Top plate of a cargo drone. Two battery packs, 2.5 kg together, are strapped on it with 25 mm webbing and press down with up to 113 N. Positions are in mm from the rotors' centre, nose toward −y, mirrored in x.

It is screwed to M4 posts at (29, −288), (33, −238), (84, −121), (87, −10), (82, 82), (41, 115), (19, 269). A radio tray hangs below on M3 screws at (32, 213), (25, 295), (23, 350). Two XT90 plugs, 11 × 22, come up at (38, 168), with M2.5 screws 30 apart along y; two XT60 sockets, 12 × 18, at (20, 232), screws 25 apart. A 3 mm camera cheek has an 8 mm tab at (20.5, −252).

With the deck on, people must reach fuses at (44.5, −4) and a USB socket at (+18, −39) only. The transmitter's fan at (0, 303) needs air. The electronics' M3 screws end 1 mm below the plate at (15.25, −60.25) and (15.25, −29.75), and must not touch the packs. Propeller discs, 432 across, turn at (345, ±250). Outdoors, dusty; 400 a year.

The packs bend this plate across the 174 mm between its side posts: 113 × 174 / 8 is about 2,460 N mm. Near the middle the slots leave about 60 mm of sheet, so 3 mm would give 27 MPa, against 100 MPa or more that phenolic laminate bears. That is strong enough but not stiff enough: at 7 GPa, with the slotted sheet counted as 105 mm wide, the middle would sag about 4.7 mm. The packs would lie only 4 mm above the M3 screw ends, which the 13 mm slots leave bare, so a screw could press into a battery. The plate is therefore 4 mm thick. That cuts the stress to 15 MPa and the sag to about 2 mm, and the packs lie 5 mm above the screw ends, so 3 mm is left under load. It adds about 85 g, and the plug screws are M2.5 × 8, as 6 mm ones would reach only 2 mm into the plugs' flanges. Phenolic laminate insulates around the battery plugs, and routing cuts the many openings in one set-up with no tooling.

The main body is 188 mm wide, to carry the packs, and narrows to a nose and a tail that reach the outer posts and the tray. Its edge stays more than 60 mm from the propeller discs in plan.

Slots 7 mm wide at x ±85, all at least 36 mm long, take the 25 mm webbing. Slots 13 mm wide lie over the fuses and the USB socket, so neither needs the deck off. A 20 × 66 mm window in the tail feeds the transmitter's fan.

The plug openings follow the housings' pointed shape with 0.2 mm of play all round, so a plug can't be mounted the wrong way round. The cheek mortises have relieved corners, so that square tabs seat fully.

The model, in FreeCAD:

```python
"""Deck."""

import math

import FreeCAD as App
import Part
from FreeCAD import Vector

CLEAR = {2: 2.4, 2.5: 2.9, 3: 3.4, 4: 4.5}  # ISO 273 clearance holes
FIT = 0.1
DECK_T = 4  # at 3 the packs could sag on to the M3 screw ends
NOSE = [(20, -285, 4), (24, -294, 4), (35, -294, 5)]
DECK_OUTLINE = NOSE + [(39, -242, 6), (56, -232, 8), (59, -150, 20), (70, -137, 10), (94, -128, 8), (94, 89, 8),
                       (57, 108, 10), (54, 192, 10), (38, 206, 12), (32, 262, 40), (28, 378, 6), (11, 378, 2), (11, 349, 4)]
SLOT_R = 4
DECK_SLOTS = [  # x, from y, to y, width; mirrored
    (17, -107, -24, 13), (17, 10, 94, 13), (47, -45, 26, 13), (67, -114, -73, 11), (67, -46, -26, 9), (67, 5, 80, 11),
    (85, -110, -70, 7), (85, -62, -26, 7), (85, 6, 70, 7), (47, -226, -134, 8), (49, 102, 188, 3),
    (17, -133, -121, 13), (19, 99, 109, 15), (19, 160, 176, 15), (10, 186, 190, 11),
    (0, -100, -52, 4.5), (0, 26, 44, 4.5), (0, 50, 66, 4.5), (0, 72, 84, 4.5), (0, 90, 101, 4.5),
    (0, -165, -145, 60), (0, 118, 126, 56), (0, 140, 150, 14), (0, 272, 338, 20),
]
DECK_HOLES = [  # x, y, diameter; mirrored
    (0, 0, 9), (0, -40, 8), (0, -188, 6), (26, -3, 6), (0, -17, 4), (0, -116, 4), (33, -87, 4), (53, -87, 4), (60, -7, 4),
    (9, -201, 5), (9, -218, 5), (9, -238, 5), (25, -219, 4), (0, -253, 4), (11, -265, 4), (0, -278, 4), (36, 52, 3), (52, 58, 3), (0, 236, 3),
]
LONG_STANDOFFS = [(29, -288), (33, -238), (41, 115), (19, 269)]
SHORT_STANDOFFS = [(84, -121), (87, -10), (82, 82)]
CAMERA_W = 38
CHEEK_T = 3
CHEEK_X = (CAMERA_W + CHEEK_T) / 2
TAB_L = 8
TOP_TAB = -252
TAB_PLAY = 0.05
DOG_BONE_D = 2.6
XT90 = dict(at=(38, 168), body=(11, 22), screws=30)
XT60 = dict(at=(20, 232), body=(12, 18), screws=25)
PLUG_PLAY = 0.2
TRAY_SCREWS = [(32, 213), (25, 295), (23, 350)]  # the front pair makes the tray a splint for the deck's tail


def both_sides(points):
    return [(side * p[0], *p[1:]) for p in points for side in ((1, -1) if p[0] else (1,))]


PLUG_SCREWS = [(x, y + end * plug["screws"] / 2) for plug in (XT90, XT60) for x, y in both_sides([plug["at"]]) for end in (-1, 1)]


def joined(arcs):
    """A face bounded by three-point arcs, with straight lines between them."""
    arcs = [[Vector(*point) for point in arc] for arc in arcs]
    edges = []
    for arc, following in zip(arcs, arcs[1:] + arcs[:1]):
        edges.append(Part.Arc(*arc).toShape())
        edges.append(Part.makeLine(arc[2], following[0]))
    return Part.Face(Part.Wire(edges))


def rounded(corners):
    """A polygon of (x, y, corner radius)."""
    arcs = []
    for i, (x, y, r) in enumerate(corners):
        corner = Vector(x, y, 0)
        before = Vector(*corners[i - 1][:2], 0) - corner
        after = Vector(*corners[(i + 1) % len(corners)][:2], 0) - corner
        before.normalize()
        after.normalize()
        middle = before + after
        middle.normalize()
        half_angle = before.getAngle(after) / 2
        reach = r / math.tan(half_angle)
        arcs.append((corner + before * reach, corner + middle * (r / math.sin(half_angle) - r), corner + after * reach))
    return joined(arcs)


def outline(half):
    return rounded(half + [(-x, y, r) for x, y, r in reversed(half)])


def slots(rows):
    shapes = []
    for x, y0, y1, width in both_sides(rows):
        x0, x1 = x - width / 2, x + width / 2
        narrow, long = sorted((width, y1 - y0))
        if narrow > 2 * SLOT_R + 1:
            r = max(SLOT_R, min(narrow / 2 - 1.5, 6))
            shapes.append(rounded([(x0, y0, r), (x1, y0, r), (x1, y1, r), (x0, y1, r)]))
        elif long == width:
            r, y = narrow / 2, (y0 + y1) / 2
            shapes.append(joined([((x1 - r, y0), (x1, y), (x1 - r, y1)), ((x0 + r, y1), (x0, y), (x0 + r, y0))]))
        else:
            r = narrow / 2
            shapes.append(joined([((x1, y1 - r), (x, y1), (x0, y1 - r)), ((x0, y0 + r), (x, y0), (x1, y0 + r))]))
    return shapes


def mortises(stations):
    """Square-ended, with a dog-bone at each corner."""
    width, length = CHEEK_T + 2 * FIT, TAB_L + TAB_PLAY
    r = DOG_BONE_D / 2
    a, b = width / 2, length / 2 - r
    mortise = joined([
        ((a, -b - r), (a + r, -b), (a, -b + r)),
        ((a, b - r), (a + r, b), (a, b + r)),
        ((-a, b + r), (-a - r, b), (-a, b - r)),
        ((-a, -b + r), (-a - r, -b), (-a, -b - r)),
    ])
    return [mortise.translated(Vector(x, y, 0)) for x, y in both_sides([(CHEEK_X, y) for y in stations])]


def plug_section(plug, grow=0):
    """An XT housing: the pointed end is minus."""
    width, length = (size + 2 * grow for size in plug["body"])
    a, b, c = width / 2, length / 2, width / 4
    end = 1 if plug is XT90 else -1
    corners = [(-a, -b), (a, -b), (a, b - c), (a - c, b), (c - a, b), (-a, b - c)]
    return rounded([(end * x, end * y, 1.5 + grow) for x, y in corners])


screws = [(x, y, CLEAR[thread]) for thread, points in ((4, both_sides(LONG_STANDOFFS + SHORT_STANDOFFS)), (3, both_sides(TRAY_SCREWS)), (2.5, PLUG_SCREWS))
          for x, y in points]
up = Vector(0, 0, DECK_T)
deck = outline(DECK_OUTLINE).extrude(up)
plugs = [plug_section(plug, PLUG_PLAY).translated(Vector(x, y, 0)) for plug in (XT90, XT60) for x, y in both_sides([plug["at"]])]
deck = deck.cut([face.extrude(up) for face in plugs])
deck = deck.cut([Part.makeCylinder(diameter / 2, DECK_T, Vector(x, y, 0)) for x, y, diameter in both_sides(DECK_HOLES) + screws])
deck = deck.cut([face.extrude(up) for face in slots(DECK_SLOTS)])
deck = deck.cut([face.extrude(up) for face in mortises([TOP_TAB])])

result = deck.removeSplitter()
Part.show(result)
```
